Please design the front landing leg, one part for both sides, 200,000 a year. It hangs under the motor seat at the end of each front arm and props up a 585 g drone. Owners will break it and must be able to swap it with a small screwdriver.

Measure from the motor axis and from the ground. The seat's underside is at z 44.2. It has a round recess there, 21.9 mm across and 1.2 deep, and above that a round wall 21 mm across. Toward the arm both are open for the wires. Outboard, a lamp's window cuts the wall 7.5 mm either side, from z 46.5 to 53.1. Two bosses for 1.7 mm thread-forming screws end at z 46.9, 6 mm inboard and 4.5 mm either side. Motor screw heads come down to z 53.6, so stay below them.

A strip antenna, 4 x 32 x 0.4 mm, must stand upright inside the leg, with its lead going up into the arm. Worst case, the whole weight lands on one leg, 5.7 N from any side.

The antenna needs a plastic leg, and it needs it hollow. PC-ABS is tough and lets radio through. Injection moulding gives a tapered tube with 1.2 mm walls, open at the top for the strip and its lead. It runs from about 11 x 14 mm at the root to 8 x 10.5 mm at the tip. The plan is symmetric about the arm's line, so one mould serves both sides.

A 21.7 mm flange, 1.2 mm thick, fills the recess. Cups sink both screws from below. In a swap the antenna has to stay behind, because its lead holds it to the arm. Glued inside the tube, its top 4 mm below the mouth, it would be out of a small screwdriver's reach. So two lipped rails on the tube's inboard wall hold the strip unglued, with the liner left on its adhesive. Their slot is open at the top and closed at z 9.5, where it is 4.4 mm wide and 0.8 mm deep. With the two screws out, the old leg slides down off the strip and the new one up over it.

The inboard wall leans by 1 mm over the strip's length, and lips parallel to it would lock the mould's core. They stand upright instead, with half a degree of draft, so the slot is 2 mm deep at the rails' top, z 40. The strip can stir by 1.6 mm there, and a vibration test must still show that the lead's joint bears it. Below the slot the rails are solid and may leave a faint sink near the foot.

A sideways 5.7 N at the foot makes 0.25 N m at the flange. Pushed outboard, the flange pivots on its far edge and the two screws share about 15 N. Pushed inboard, the flange has only the open wire channel above its near edge, so it pivots on the bosses and the screws' lever is only about 2 mm. Two ribs therefore rise 7 mm above the flange and bear on the seat's round wall. They end under the motor's screws.

CAD program (build123d, mm):

```python
"""Landing leg."""

import math
from build123d import *

DRAFT = 1
SMALL_CLEAR = 2
SMALL_HEAD = 3.6
SMALL_CUP = 5.8
ARM_WALL, REBATE_WALL, COVER_T = 1.7, 1.25, 1.2
SEAT_R = 12.2
FRONT_Z = 44.2
LEG_SCREWS, LEG_JOINT_Z = [(-6, 4.5), (-6, -4.5)], 46.9
LEG_ROOT = [(-0.3, -5.2, 1.6), (8.5, -7.6, 2.5), (11.7, 0, 9), (8.5, 7.6, 2.5), (-0.3, 5.2, 1.6)]
LEG_TIP = [(1.1, -3.9, 1.6), (7.8, -5.8, 2), (9.9, 0, 6), (7.8, 5.8, 2), (1.1, 3.9, 1.6)]
LEG_WALL, LEG_RIB, LEG_GATE_X = 1.2, (7, 8.4, 52.4), -10.4  # rib: inside, outside, top
LEG_RAIL, LEG_SLOT, SLOT_Z = (0, 4.1, 1, 3.5), (0, 2.85, 0, 2.2), (9.5, 40)  # an antenna rail and its slot: from x, to x, from y, to y; the slot's floor and the rail's top


def slope(degrees):
    return math.tan(math.radians(degrees))


def rect(x0, x1, y0, y1, r=0):
    return [(x, y, r) for x, y in ((x0, y0), (x1, y0), (x1, y1), (x0, y1))]


def corners(points):
    """Each corner of an outline: its place, the ways in and out, and its radius."""
    at = [Vector(*p[:2]) for p in points]
    return [(p, (p - at[k - 1]).normalized(), (at[(k + 1) % len(at)] - p).normalized(), (*points[k], 0)[2]) for k, p in enumerate(at)]


def inset(points, by):
    """A counter-clockwise outline moved inward."""
    out = []
    for p, a, b, r in corners(points):
        q = p + Vector(-a.Y - b.Y, a.X + b.X) * (by / (1 + a.dot(b)))
        out.append((q.X, q.Y, r and max(r - math.copysign(1, a.cross(b).Z) * by, 0.3)))
    return out


def outline(points, z=0):
    """A closed wire through (x, y) or (x, y, corner radius)."""
    ends = []
    for p, a, b, r in corners(points):
        back = r * slope(a.get_angle(b) / 2)
        ends.append((p - a * back + (0, 0, z), a, p + b * back + (0, 0, z)))
    edges = []
    for (start, way, end), after in zip(ends, ends[1:] + ends[:1]):
        edges += [Edge.make_tangent_arc(start, way, end)] if start != end else []
        edges.append(Edge.make_line(end, after[0]))
    return Wire(edges)


def lofted(*levels, on=Plane.XY):
    """A faceted solid through levels (z, outline)."""
    return Solid.make_loft([on * outline(points, z) for z, points in levels], ruled=True)


def drafted(points, z0, z1, draft=DRAFT, on=Plane.XY):
    """An outline at z0, drawn to z1 and narrowing on the way."""
    return lofted((z0, points), (z1, inset(points, abs(z1 - z0) * slope(draft))), on=on)


def peg(at, d, z0, z1, draft=0, on=Plane.XY):
    """A boss or hole of diameter d at z0, narrowing toward z1."""
    base = Plane(on.from_local_coords((*at, z0)), x_dir=on.x_dir, z_dir=on.z_dir * math.copysign(1, z1 - z0))
    height = abs(z1 - z0)
    return Solid.make_cone(d / 2, d / 2 - height * slope(draft), height, base) if draft else Solid.make_cylinder(d / 2, height, base)


def block(x0, x1, y0, y1, z0, z1):
    return Solid.make_box(x1 - x0, y1 - y0, z1 - z0, Plane((x0, y0, z0)))


def leg_form(t=0):
    if t:
        return lofted((1.2 + t / 4, inset(LEG_TIP, t)), (FRONT_Z + COVER_T + 1, inset(LEG_ROOT, t)))
    return lofted((0, inset(LEG_TIP, 1)), (1.2, LEG_TIP), (FRONT_Z, LEG_ROOT))


with BuildPart() as leg:
    add(leg_form())
    add(peg((0, 0), 2 * (SEAT_R - REBATE_WALL) - 0.2, FRONT_Z, FRONT_Z + COVER_T))
    add([peg(p, SMALL_CUP, FRONT_Z + 0.5, LEG_JOINT_Z) for p in LEG_SCREWS])
    # two ribs stiffen the flange and bear on the seat's wall; a flat sinks the gate
    rib = drafted(rect(-SEAT_R, SEAT_R, *LEG_RIB[:2]), FRONT_Z + COVER_T, LEG_RIB[2], 0.6) & peg((0, 0), 2 * (SEAT_R - ARM_WALL) - 0.3, FRONT_Z, LEG_RIB[2], DRAFT)
    add([rib, rib.mirror(Plane.XZ)])
    add([leg_form(LEG_WALL), block(-SEAT_R, LEG_GATE_X, -SEAT_R, SEAT_R, 0, LEG_JOINT_Z)], mode=Mode.SUBTRACT)
    # two lipped rails hold the antenna unglued; the lips stand upright, so that the mould's core draws out at the top
    rail = (drafted(rect(*LEG_RAIL), 1, SLOT_Z[1], 0.5) - drafted(rect(*LEG_SLOT), SLOT_Z[0], SLOT_Z[1] + 1, -0.5)) & leg_form(LEG_WALL / 2)
    add([rail, rail.mirror(Plane.XZ)])
    with Locations(*[Plane((*p, FRONT_Z), z_dir=(0, 0, -1)) for p in LEG_SCREWS]):
        CounterBoreHole(SMALL_CLEAR / 2, SMALL_HEAD / 2, LEG_JOINT_Z - FRONT_Z - 1.2, depth=3)

result = leg.part
```
